- Vertical shaft that carries a mower's knives at 2,880 rpm. One per machine, 300 a year.
- Datum: top face of the bevel gearbox's hollow shaft; distances run downwards.
- 0 to 92 mm: hollow shaft, bore 25 mm, with an 8 mm keyway.
- Two 6205 bearings (25 mm bore, 15 mm wide) in a separate housing, starting at 92 and 200.2 mm.
- 215.2 to 227.2 mm: a sleeve for the shaft seal. 227.2 to 260.2 mm: the cutter's hub, bore 25 mm, 8 mm keyway.
- Everything on the shaft is to be clamped from its two ends with hand tools.
- Torque: 37.5 N m when the clutch slips. If a knife is lost, 3.1 kN pulls sideways 60 mm below the middle of the lower bearing.

Losing a knife decides the strength, not the torque. The pull gives 3,100 × 60 = 186 N m at the lower bearing, or 121 MPa in a 25 mm section. The torque adds only about 12 MPa. C45 carries both without heat treatment.

Between the bearings the shaft grows to a 31 mm collar, 93.2 mm long. An M10 thread at each end lets one bolt draw the gearbox shaft and upper bearing down on the collar, and the other draw hub, sleeve and lower bearing up. The shaft is 0.5 mm short at both ends, so the washers clamp those parts.

The bearing seats are 25.01 mm for a press fit. The rest is 24.96 mm, so gearbox and hub slide on. It is turned against the tailstock, then two keyways are milled, each 8 mm wide, 4 mm deep and 28 mm long. The finish is zinc, with the seats masked.

CAD program (CadQuery, mm):

```python
"""Spindle."""

import cadquery as cq

LEAD_IN = 0.5
SHAFT_BEARING = (25, 52, 15)  # 6205
SEAT_FIT = 0.01  # k5 on shafts, N7 in bores
HOLLOW_L = 92
SLEEVE_L = 12
HUB_BOSS_L = 19
HUB_T = 10
CUTTER_HUB_L = 33
SHAFT_D, SHAFT_COLLAR, SHAFT_THREAD, SHAFT_SHORT = 24.96, 31, 26, 0.5
KEY = (8, 7)
KEY_DEPTH = 4
KEY_SHORT = 5
SHAFT_STACK = 2 * SHAFT_BEARING[2] + SLEEVE_L + HUB_BOSS_L + HUB_T  # both bearings, sleeve and hub
ENGINE_Z = 230
CRANK_H = 106
CRANK_Z = ENGINE_Z + CRANK_H
CUT_Z = 110
KNIFE_T = 4
KNIFE_PLAY = 0.8
KNIFE_RISE = 8
DISC_T = 4
DISC_Z = CUT_Z + KNIFE_RISE + KNIFE_T + KNIFE_PLAY + DISC_T
BEVEL_Z = CRANK_Z - 45  # lower end of the bevel gearbox's hollow shaft
SPINDLE_COLLAR = BEVEL_Z - DISC_Z - SHAFT_STACK


def round_step(d, z0, z1):
    """A round step or bore between two heights of a plane."""
    return cq.Workplane("XY", origin=(0, 0, z0)).circle(d / 2).extrude(z1 - z0)


def shaft_length(collar, hub):
    return HOLLOW_L + collar + 2 * SHAFT_BEARING[2] + SLEEVE_L + hub


def key_places(collar, hub):
    return HOLLOW_L / 2, shaft_length(collar, hub) - hub / 2 - 1


def key_size(hub):
    return (*KEY, hub - KEY_SHORT)


collar = SPINDLE_COLLAR
hub = CUTTER_HUB_L

width, end = SHAFT_BEARING[2], shaft_length(collar, hub) - SHAFT_SHORT
keyways = (
    cq.Workplane("YZ")
    .workplane(offset=SHAFT_BEARING[0] / 2 - KEY_DEPTH)
    .pushPoints([(0, z) for z in key_places(collar, hub)])
    .slot2D(key_size(hub)[2], KEY[0], 90)
    .extrude(KEY[1])
)
shaft = (
    round_step(SHAFT_D, SHAFT_SHORT, end)
    .faces("<Z or >Z")
    .edges()
    .chamfer(LEAD_IN)
    .union(round_step(SHAFT_BEARING[0] + SEAT_FIT, HOLLOW_L, HOLLOW_L + collar + 2 * width))
    .union(round_step(SHAFT_COLLAR, HOLLOW_L + width, HOLLOW_L + width + collar))
    .cut(round_step(10, SHAFT_SHORT, SHAFT_SHORT + SHAFT_THREAD))
    .cut(round_step(10, end - SHAFT_THREAD, end))
    .cut(keyways)
)

result = shaft
```
